- Leads four cable cores out through the side of a motor's end cap and takes their pull: 30 N outward.
- Datum: shaft axis for distances outward; end face of the stator stack for heights; mm.
- Cap notch: 8.6 wide at the stack, with 2° of draft, and 7.2 high. Inside 20.2 from the axis it flares, to 9.44 wide at the wall's inner face, at 19.5. The cap's outside is at 21.1. The cap must still close flat on the stack.
- Insulator and board inside reach out to 19.0.
- Cores: 1.45 diameter, in a row at 1.5 pitch, centred at height 5.35. Epoxy is to bond them to this part.
- A heat-shrink sleeve over the cores, 6.45 × 5.75 at its end, meets it from outside.
- Indoors, warm; no opening above 1 mm.
- 50,000 a year.

Pinching the cores would mark their insulation and creep loose, so the grommet holds a well for resin instead. It is moulded in nylon, parted at its inner face.

The well is 1.5 mm deep and narrows from 7.4 to 6.4 mm toward a 0.8 mm web. The cores pass the web through a slot with 0.15 mm of play. Resin fills well and slot and grips 4 × π × 1.45 × 2.3 = 42 mm² of insulation, so 30 N is 0.7 MPa. A pull wedges the resin against the web.

Ears at the inner end, 9.8 mm wide, seat in the notch's flare and pass the pull to the cap. The body is 8.2 mm wide and 7 mm high, which leaves 0.2 mm in the notch, so it can't hold the cap off the stack.

Outside the web, a socket of 6.5 × 5.8 mm takes the end of the sleeve. One of its walls has a 0.6 mm slit.

The part in build123d (millimetres):

```python
"""Grommet. Along z as the leads run, from 19.2 off the shaft axis, with y from the stack toward the floor of the notch. Its ears seat in the notch's flare."""

import math
from build123d import *

FRONT_H = 8
STACK_L = 31
STACK_END = FRONT_H + STACK_L
INNER_DRAFT = 2
PLASTIC_DRAFT = 0.55
RIM_H = 3.8
BOARD_T = 0.8
BOARD_Z = STACK_END + RIM_H
LEAD_ORDER = (1.5, 0.5, -1.5, -0.5)  # the four cores' places in their row, in pitches from its middle
GROMMET_W = 8.2
GROMMET_H = 7
GROMMET_PLAY = 0.2  # in the notch, so that it can't hold the cap off the stack
NOTCH_W = GROMMET_W + 2 * GROMMET_PLAY
NOTCH_FLARE = 0.6  # the notch widens inward, so that a pull can't draw the grommet out
GROMMET_X = 19.2
GROMMET_L = 3.5
GROMMET_EAR_L = 1
GROMMET_R = 0.5
GROMMET_WALL = 0.6
GROMMET_SLIT = 0.6
SOCKET_W = 6.5
SOCKET_R = 0.8
SOCKET_H = GROMMET_H - 2 * GROMMET_WALL
WELL_DEPTH = 1.5
WELL_MOUTH_W = 7.4
WELL_FLOOR_W = 6.4
GROMMET_WEB = 0.8
THROAT_PLAY = 0.15  # round the row of cores, which it doesn't pinch
SOCKET_X = GROMMET_X + WELL_DEPTH + GROMMET_WEB
CORE_D = 1.45  # semi-rigid PVC, 0.25 thick
CORE_PITCH = 1.5
LEAD_Z = BOARD_Z + BOARD_T + CORE_D / 2 + 0.02


def slope(angle):
    return math.tan(math.radians(angle))


def notch_section(plane, width, start, end, r=0):
    """The lead notch seen along the leads: width wide at start, and drafted toward end."""
    narrow = width - 2 * abs(end - start) * slope(INNER_DRAFT)
    with BuildSketch(plane) as section:
        Polygon((-width / 2, start), (width / 2, start), (narrow / 2, end), (-narrow / 2, end), align=None)
        if r:
            fillet(section.vertices(), r)
    return section.sketch


def grommet_well():
    """The room for the resin: a well that narrows toward the web, and the throat through the web."""
    sections = []
    for z, width in ((0, WELL_MOUTH_W), (WELL_DEPTH, WELL_FLOOR_W)):
        with BuildSketch(Plane.XY.offset(z)) as section:
            with Locations((0, GROMMET_H / 2)):
                RectangleRounded(width, SOCKET_H - 2 * z * slope(PLASTIC_DRAFT), SOCKET_R)
        sections.append(section.sketch)
    with BuildPart() as well:
        loft(sections, ruled=True)
        with BuildSketch(Plane.XY.offset(WELL_DEPTH)):
            with Locations((0, LEAD_Z - STACK_END)):
                SlotCenterToCenter(2 * max(LEAD_ORDER) * CORE_PITCH, CORE_D + THROAT_PLAY)
        extrude(amount=GROMMET_WEB)
    return well.part


ear, taper = GROMMET_EAR_L * (1 + GROMMET_PLAY / NOTCH_FLARE), GROMMET_L * slope(PLASTIC_DRAFT)
stations = [(0, NOTCH_W + 2 * NOTCH_FLARE, 0), (ear, GROMMET_W, taper * ear / GROMMET_L), (GROMMET_L, GROMMET_W - 2 * taper, taper)]
with BuildPart() as grommet:
    loft([notch_section(Plane.XY.offset(z), w, inset, GROMMET_H - inset, GROMMET_R) for z, w, inset in stations], ruled=True)
    add(grommet_well(), mode=Mode.SUBTRACT)
    with BuildSketch(Plane.XY.offset(SOCKET_X - GROMMET_X)):
        with Locations((0, GROMMET_H / 2)):
            RectangleRounded(SOCKET_W, SOCKET_H, SOCKET_R)
        with Locations(((GROMMET_SLIT - SOCKET_W) / 2, 0)):
            Rectangle(GROMMET_SLIT, GROMMET_H)
    extrude(amount=GROMMET_L, mode=Mode.SUBTRACT)

result = grommet.part
```
